- Carries the moving electrode of a high-voltage variable vacuum capacitor on the end of a pull tube, and closes the vacuum there.
- Datum: the front face of a 2 mm copper plate (z = 0 to 2) with a 28.15 mm hole.
- In front (negative z): ten nested copper cans with 21 mm centre holes. The first has a conical neck that needs a seat 28 mm across at z = 0 and 24 mm at z = -4.2. The necks end at z = -8; space is free to z = -20.
- Behind: a bellows with a 41 mm bore and 0.22 mm wall starts at z = 7. Its end cuff is 2 mm long.
- The steel pull tube, 15.48 mm outside, comes from behind on the same axis.
- Air inside tube and bellows, vacuum outside. Pull 232 N; 60 A at 13.56 MHz.
- All joints are made hot, and the unit is baked at 400 °C.
- 1,000 a year.

The part joins copper to copper in vacuum and carries 60 A, so it is oxygen-free copper, turned from bar in one coaxial piece with every seat ready for brazing.

The cone, 24 to 28 mm over 4.2 mm, centres the cans. Behind it a 28 mm land fits the plate's hole, and a 42 mm flange backs the plate and gives the bellows a shoulder. A 40.95 mm spigot, 3 mm long, takes the cuff with a 0.05 mm braze gap on the diameter.

The tube needs a socket long enough to hold it square. I make it 15.5 mm across and 17 mm deep, which runs through the cans' holes in a 19.5 mm boss. The socket is blind, with 3 mm of copper at its end. The tube's joint therefore lies wholly on the air side and can't leak into the vacuum. Over that length the 232 N pull puts only 232 / (π × 15.5 × 17) = 0.3 MPa on the braze.

The model, in OpenSCAD:

```openscad
// Hub.

$fn = 96;

BRAZE_GAP = 0.05;
PLATE_T = 2;
HUB_D = 42;
HUB_L = 7;
NEST_D = 28;  // the cans centre each other on this cone
NEST_TOP_D = 24;
NEST_H = 4.2;
BOSS_D = 19.5;
BOSS_L = 10;
BELLOWS_BORE = 41;
SEAT_D = BELLOWS_BORE - BRAZE_GAP;  // the bellows' cuff laps this
SEAT_L = 3;
GUIDE_BORE = 15.5;
SOCKET_L = 17;
EDGE = 0.4;  // chamfer on turned edges

top = HUB_L + SEAT_L;

module hub() {
    rotate_extrude()
        polygon([
            // boss
            [0, -BOSS_L],
            [BOSS_D / 2 - EDGE, -BOSS_L],
            [BOSS_D / 2, -BOSS_L + EDGE],
            [BOSS_D / 2, -NEST_H],
            // centres the moving cans
            [NEST_TOP_D / 2, -NEST_H],
            [NEST_D / 2, 0],
            [NEST_D / 2, PLATE_T],
            // hub plate
            [HUB_D / 2, PLATE_T],
            [HUB_D / 2, HUB_L],
            // seat
            [SEAT_D / 2, HUB_L],
            [SEAT_D / 2, top - EDGE],
            [SEAT_D / 2 - EDGE, top],
            // blind socket for the pull tube
            [GUIDE_BORE / 2, top],
            [GUIDE_BORE / 2, top - SOCKET_L],
            [0, top - SOCKET_L]
        ]);
}

hub();
```
